Visitors step onto a 3 mm aluminium tread beside a simulator's cockpit. Between two deck beams the tread is unsupported for 740 mm, and it needs a support across the gap.

- The support runs crosswise between two converging beams, 80 mm high. Along its centre line their inner faces are 1166 mm apart.
- Each face stands 30° off square to the support, and the gap is wider toward the rear.
- The tread's underside is level with the tops of those beams.
- A person of 90 kg may put all their weight on one foot, at worst at mid-span.
- The finished frame is coated and baked as one piece.
- Indoor use; 12 needed yearly.

This support only shares a foot's load with the tread, so it need not be as deep as the 80 mm beams beside it. A 30 × 30 × 2 tube in S235 is enough: 900 N at mid-span gives 0.9 × 1.166 / 4 = 0.26 kN·m and about 160 MPa at the vent hole, against 235 MPa yield. It then bends about 5 mm if the tread's own stiffness is left out.

It is sawn to 1166 mm on the centre line, with opposite 30° mitres that make the rear side longer. The ends lie flat on the converging beams and are welded there.

Welding closes both ends, so a 6 mm hole in the underside at mid-length lets hot air out during baking. Placed underneath, it leaves the face under the tread whole.

The model, in build123d:

```python
"""Step beam."""

import math
from build123d import *

HEAD_OUT = 820
BEAM = (40, 80, 2)
STEP_BEAM, STEP_BEAM_X = (30, 30, 2), 590  # under the tread where the driver steps in
DOWN = (Align.CENTER, Align.CENTER, Align.MAX)


def sin(degrees):
    return math.sin(math.radians(degrees))


def cos(degrees):
    return math.cos(math.radians(degrees))


def tan(degrees):
    return math.tan(math.radians(degrees))


def holes(places, d, depth=None):
    """Holes down from each place, or right through."""
    with Locations(*places):
        if depth:
            Cylinder(d / 2, depth, align=DOWN, mode=Mode.SUBTRACT)
        else:
            Cylinder(d / 2, 400, mode=Mode.SUBTRACT)


def tube(section, length, start=0, end=0, drilled=(), upright=False):
    """Rectangular tube along x from 0, mitred in plan (or in side view, if upright); drilled: (x, diameter) through top and bottom."""
    w, h, wall = section
    with BuildPart() as part:
        with BuildSketch(Plane.YZ.offset(-100)):
            RectangleRounded(w, h, 1.5 * wall)
            RectangleRounded(w - 2 * wall, h - 2 * wall, 0.5 * wall, mode=Mode.SUBTRACT)
        extrude(amount=length + 200)
        for x, angle, keep in ((0, start, Keep.TOP), (length, end, Keep.BOTTOM)):
            split(bisect_by=Plane((x, 0, 0), z_dir=(1, 0, -tan(angle)) if upright else (1, -tan(angle), 0)), keep=keep)
        for x, d in drilled:
            holes([(x, 0, 0)], d)
    return part.part


STEP_BEAM_L = 2 * (HEAD_OUT - BEAM[0] / 2 - STEP_BEAM_X * cos(60)) / sin(60)

with BuildPart() as part:
    add(tube(STEP_BEAM, STEP_BEAM_L, -30, 30))
    holes([(STEP_BEAM_L / 2, 0, 0)], 6, STEP_BEAM[1])  # vent

result = part.part
```
